A small fan has to stand upright inside a drone's radio case, and this piece holds it. The fan is 40 × 40 × 10 mm, weighs 14 g and has a 37 mm throat and screw holes at 32 mm pitch; it rests on the case floor. Take the floor's centre line below the fan's rear face as the origin. The floor has two 3.4 mm holes, 25 mm to either side and 4.5 mm behind that face, for M3 screws from outside. The roof is 46 mm above the floor, and a circuit board begins 47 mm behind the fan. Air must pass freely, and the aircraft's shaking reaches 3 g. Build 40 a year.

At 3 g the fan pulls with only 0.4 N, so strength doesn't matter here. The piece needs an open throat, a grip on the fan and two feet. Sintered PA12 gives all three in one small part without a tool.

It is a 40 × 40 mm frame, 9 mm thick, that stands behind the fan. Its 37 mm bore matches the fan's throat, so no edge stands in the air. Two tapping screws on one diagonal hold the fan. They are 19 mm long: 10 mm passes through the fan and 9 mm bites into the frame's corners, in 2.3 mm pilot holes.

At the bottom the frame widens to 59 mm, which puts a foot over each floor hole. The feet are 7 mm high and take a melted-in M3 insert each, so the screws can be undone many times from outside.

CAD program (CadQuery, mm):

```python
"""Fan mount.

The brief's origin, on the case floor below the fan's rear face, lies at (0, -124, -166) here; +y points back from the fan and +z up.
"""

import cadquery as cq

INSERT3_D = 4
PILOT_D = 2.3
CASE_BOTTOM = -167
CASE_T = 1
FAN = 40
FAN_PITCH = 32
FAN_Y = -124
FAN_MOUNT_T = 9
FAN_EAR_X = 25

floor = CASE_BOTTOM + CASE_T
FAN_FEET = [(s * FAN_EAR_X, FAN_Y + FAN_MOUNT_T / 2) for s in (-1, 1)]
FAN_AXIS = cq.Workplane("XZ", origin=(0, FAN_Y, floor + FAN / 2))
FAN_SCREWS = [(s * FAN_PITCH / 2, s * FAN_PITCH / 2) for s in (-1, 1)]

foot = cq.Workplane("XY", origin=(0, FAN_Y, floor)).box(
    2 * (FAN_EAR_X + 4.5), FAN_MOUNT_T, 7, centered=(True, False, False)
)

mount = (
    FAN_AXIS.rect(FAN, FAN)
    .extrude(-FAN_MOUNT_T)
    .edges("|Y")
    .fillet(1)
    .union(foot)
)

bores = (
    cq.Workplane("XZ", origin=(0, FAN_Y, floor + FAN / 2))
    .circle((FAN - 3) / 2)
    .pushPoints(FAN_SCREWS)
    .circle(PILOT_D / 2)
    .extrude(-FAN_MOUNT_T)
)
inserts = (
    cq.Workplane("XY", origin=(0, 0, floor))
    .pushPoints(FAN_FEET)
    .circle(INSERT3_D / 2)
    .extrude(7)
)

result = mount.cut(bores).cut(inserts)
```
